Design the front half of a DIN rail meter's case; 200,000 are needed yearly. Its front passes a 46 mm high slot in the box cover. Take z forward from the case's back and x, y from its middle. The base's rim is 36 x 79 mm at z = 30, with a lip 0.8 mm thick and 4.5 mm high to overlap. Case screws of 2.2 mm arrive through towers that end at (0, ±34, 34). Four M5 terminal screws at (±10.5, ±31.6) have 8 mm heads with tops at z = 39.2; they must lift 1.4 mm, yet never fall out, and take a size 2 driver. Each draws up a clamp cage 10.8 mm wide, which reaches 3.8 mm from the screw's axis toward the wire entry in the case's end and 5.8 mm the other way, and rises to z = 34.6. Copper bars with their fronts at z = 24 need holding down at y = ±24.9. A 31 x 40.4 mm display board has its front at z = 56.4 and screws at (-10, 18) and (10, -17.6). It carries a 30 x 21.5 mm LCD glass, centred on (0, 4.25) with its front at z = 62.2, an LED at (-2.7, -13.6) and infrared parts for calibration at (3, -15.2). A clear pane, 29.6 x 37.4 x 1.2 mm and curved to 138.65 mm radius, goes over the display, with a 0.25 mm film on it. Live parts inside call for 4 kV insulation.

The shape has a deep nose, wells and bosses, so I mould it in flame-retardant polycarbonate, with a 1.8 mm shell, 1.2 mm ribs and 0.5° of draft. The gate sits at the seam, underneath, where it doesn't show.

The nose is 45 mm high, which leaves 1 mm in the slot. Its crowned face has a bevelled recess, 30 x 38.2 mm, that sinks the film 1.1 mm below the surface. Behind the pane are a 27 x 17.2 mm display opening, a 2 mm LED spot and a 3 mm infrared port.

Each well narrows from 7.5 to 6.8 mm at z = 40.6. That rim traps the 8 mm head but lets the driver in, and a collar 1.8 mm high keeps fingers further from it. Four tabs end 0.2 mm above the bars. The skirt fits inside the base's lip with 0.15 mm of play, and its edge is chamfered to find its way in. Bosses have 1.85 mm holes for the tapping screws.

The part in build123d (millimetres):

```python
"""Cover."""

from math import copysign
from build123d import *

WIDTH, HEIGHT = 36, 79
SEAM, SHOULDER, FRONT = 30, 43, 67.4
NOSE_H, CROWN_R, EDGE_R = 45, 140, 0.9
WALL, RIB, CORNER_R, ROOM_R, ROOT_R, DRAFT = 1.8, 1.2, 0.5, 0.7, 0.4, 0.5
LIP_T, LIP_H, LIP_PLAY, LIP_LEAD = 0.8, 4.5, 0.15, 0.3  # 5.9 of creepage through the seam, along the skirt
PLAY = 0.2
BEVEL, PANEL_W, PANEL_H = 1.1, 30, 38.2
VIEW_W, VIEW_H, VIEW_Y = 27, 17.2, 5.6
LED_AT, LED_SPOT = (-2.7, -13.6), 2
LEGEND_T = 0.25
WINDOW_T = 1.2
WINDOW_SEAT = BEVEL + LEGEND_T + WINDOW_T
POLE_X, SCREW_Y = 10.5, 31.6
COLLAR_ROOT, COLLAR_D, COLLAR_H, WELL_D, RIM_D = 11, 10.2, 1.8, 7.5, 6.8
NOTCH_W, NOTCH_REACH, LINK_W = 1.1, 4.6, 1.5
HEAD_H = 3.7
SHANK = 11.5
FLOAT = 1.4
SLEEVE_D = 9
CAGE_W = 10.8
CAGE_IN = 5.8
CAGE_OUT = 3.8
CAGE_PLAY = 0.3
MOUTH_W = 7.8
MOUTH_H = 8
MOUTH_Z = 14
POCKET_W, POCKET_L = CAGE_W + 2 * CAGE_PLAY, CAGE_IN + CAGE_OUT + 2 * CAGE_PLAY
POCKET_R = 0.3  # clears the cage's square corners
POCKET_Y = SCREW_Y + (CAGE_OUT - CAGE_IN) / 2
THROAT_W, THROAT_L = MOUTH_W + 2 * PLAY, HEIGHT - 2 * (WALL + SCREW_Y + CAGE_OUT)
ROOM_W, ROOM_H = WIDTH - 2 * WALL, 2 * (POCKET_Y - RIB) - POCKET_L
BAY_W = 2 * (POLE_X - RIB) - POCKET_W
TERMINALS = [(x, y) for y in (SCREW_Y, -SCREW_Y) for x in (-POLE_X, POLE_X)]
OUTWARD = [Location((x, y, 0), 0 if y > 0 else 180) for x, y in TERMINALS]  # each with its y toward the wire entry
BAR_T = 2
TONGUE_W = 8
BAR_Z = MOUTH_Z + MOUTH_H
RIM_Z = BAR_Z + BAR_T + SHANK + HEAD_H + FLOAT
BOARD_T = 1.6
DISPLAY_Z = 54.8
DISPLAY_SCREWS = [(-10, 18), (10, -17.6)]
DISPLAY_RESTS = [(12, 20), (-12, -20)]
REST_L = 3
BOSS_D = 4.6
PILOT_D = 1.85
PILOT_DEPTH = 5.5
TOWER_Y = 34
TOWER_TOP = 34
TOWERS = [(0, TOWER_Y), (0, -TOWER_Y)]
IR_AT, IR_PORT = (3, -15.2), 3  # the closed meter is calibrated by infrared light through the legend film
ON_FLOOR = (Align.CENTER, Align.CENTER, Align.MIN)


def block(w, h, z_from, z_to, r=CORNER_R):
    """A rounded block that narrows by the draft from z_from to z_to."""
    with BuildPart() as part:
        with BuildSketch(Plane((0, 0, z_from), x_dir=(1, 0, 0), z_dir=(0, 0, z_to - z_from))):
            RectangleRounded(w, h, r) if r else Rectangle(w, h)
        extrude(amount=abs(z_to - z_from), taper=DRAFT)
    return part.part


def room(w, h, z_from, z_to):
    """A drafted hollow with rounded corners and a rounded floor."""
    with BuildPart() as part:
        add(block(w, h, z_from, z_to, ROOM_R))
        fillet(part.faces().sort_by_distance((0, 0, z_to))[0].edges(), ROOT_R)
    return part.part


def peg(d, z_from, z_to):
    """A round peg that narrows by the draft from z_from to z_to."""
    with BuildPart() as part:
        with BuildSketch(Plane((0, 0, z_from), x_dir=(1, 0, 0), z_dir=(0, 0, z_to - z_from))):
            Circle(d / 2)
        extrude(amount=abs(z_to - z_from), taper=DRAFT)
    return part.part


def crown(depth):
    """All that lies deeper than this under the nose's curved face."""
    with BuildPart() as part:
        with Locations((0, 0, FRONT - CROWN_R)):
            Cylinder(CROWN_R - depth, 2 * WIDTH, rotation=(0, 90, 0))
    return part.part


def pocket(z_from, z_to):
    """The room in which a cage slides, and the throat between it and the wire entry."""
    with BuildPart() as part:
        with Locations((0, POCKET_Y - SCREW_Y)):
            add(block(POCKET_W, POCKET_L, z_from, z_to, 0))
        fillet(part.edges() - part.faces().sort_by_distance((0, 0, z_from))[0].edges(), POCKET_R)
        with Locations((0, CAGE_OUT)):
            add(room(THROAT_W, THROAT_L, z_from, z_to))
    return part.part


ceiling, lip = SHOULDER - WALL, SEAM - LIP_H + LIP_PLAY
board_face = DISPLAY_Z + BOARD_T
with BuildPart() as rooms:
    add(block(ROOM_W, NOSE_H - 2 * WALL + PLAY, lip, FRONT, ROOM_R))
    add(crown(WINDOW_SEAT + RIB), mode=Mode.INTERSECT)
    for x, y in DISPLAY_SCREWS:  # bosses, joined to the nose's end walls
        with Locations((x, y + copysign(BOSS_D / 2, y))):
            add(block(BOSS_D + PLAY, 2 * BOSS_D + PLAY, FRONT, board_face, BOSS_D / 2), mode=Mode.SUBTRACT)
    with Locations(*DISPLAY_RESTS):
        add(block(RIB, REST_L, FRONT, board_face, 0), mode=Mode.SUBTRACT)
    add(room(ROOM_W, ROOM_H, lip, ceiling))
    add(room(BAY_W, HEIGHT - 2 * WALL, lip, ceiling))
    with Locations(*OUTWARD):
        add(pocket(lip, ceiling))
        add(peg(SLEEVE_D, ceiling, RIM_Z), mode=Mode.SUBTRACT)  # its rim traps the screw's head
    with Locations(*TOWERS):
        add(peg(BOSS_D, ceiling, TOWER_TOP), mode=Mode.SUBTRACT)
with BuildPart() as recess:
    Box(PANEL_W, PANEL_H, FRONT + WALL, align=ON_FLOOR)
    add(crown(WINDOW_SEAT), mode=Mode.SUBTRACT)
with BuildPart() as cover:
    Box(2 * WIDTH, 2 * HEIGHT, SHOULDER, align=ON_FLOOR)
    add(block(2 * WIDTH, NOSE_H, SHOULDER, FRONT + WALL, 0))
    add(block(WIDTH, HEIGHT, SEAM, FRONT + WALL, 0), mode=Mode.INTERSECT)
    add(crown(0), mode=Mode.INTERSECT)
    roots = cover.edges().filter_by(Axis.X).sort_by_distance((0, 0, SHOULDER))[:2]
    fillet([e for e in cover.edges() if e.center().Z > SEAM + 1 and e not in roots], EDGE_R)
    add(recess.part, mode=Mode.SUBTRACT)
    chamfer(cover.faces().sort_by(Axis.Z)[-1].inner_wires()[0].edges(), BEVEL)
    add(block(WIDTH - 2 * (LIP_T + LIP_PLAY), HEIGHT - 2 * (LIP_T + LIP_PLAY), SEAM, lip))
    chamfer(cover.edges().group_by(Axis.Z)[0], LIP_LEAD)
    # Collars round the screw wells, each pair joined by a rib
    with Locations(*[(x, y, SHOULDER) for x, y in TERMINALS]):
        Cone(COLLAR_ROOT / 2, COLLAR_D / 2, COLLAR_H, align=ON_FLOOR)
    with BuildSketch(Plane.XY.offset(SHOULDER)):
        with Locations((0, SCREW_Y), (0, -SCREW_Y)):
            Rectangle(2 * POLE_X, LINK_W)
    extrude(amount=COLLAR_H, taper=3)
    add(rooms.part, mode=Mode.SUBTRACT)
    # Screw wells and their notches
    with Locations(*[(x, y, RIM_Z) for x, y in TERMINALS]):
        Cone(RIM_D / 2, WELL_D / 2, SHOULDER + COLLAR_H - RIM_Z, align=ON_FLOOR, mode=Mode.SUBTRACT)
    with BuildSketch(Plane.XY.offset(SHOULDER)):
        with Locations(*[(x, y - NOTCH_REACH / 2) for x, y in TERMINALS]):
            SlotOverall(NOTCH_REACH, NOTCH_W, rotation=90)
        # Display opening, LED spot and infrared port
        with Locations((0, VIEW_Y)):
            Rectangle(VIEW_W, VIEW_H)
        with Locations(LED_AT):
            Circle(LED_SPOT / 2)
        with Locations(IR_AT):
            Circle(IR_PORT / 2)
    extrude(amount=FRONT, mode=Mode.SUBTRACT)
    # Tabs that hold the bars down in the base's slots
    with Locations(*[(x, copysign(ROOM_H + RIB, y) / 2) for x, y in TERMINALS]):
        add(block(TONGUE_W, RIB, lip, BAR_Z + BAR_T + PLAY, 0))
    with Locations(*TOWERS):
        add(peg(PILOT_D, TOWER_TOP, ceiling), mode=Mode.SUBTRACT)
    with Locations(*DISPLAY_SCREWS):
        add(peg(PILOT_D, board_face, board_face + PILOT_DEPTH), mode=Mode.SUBTRACT)

result = cover.part
```
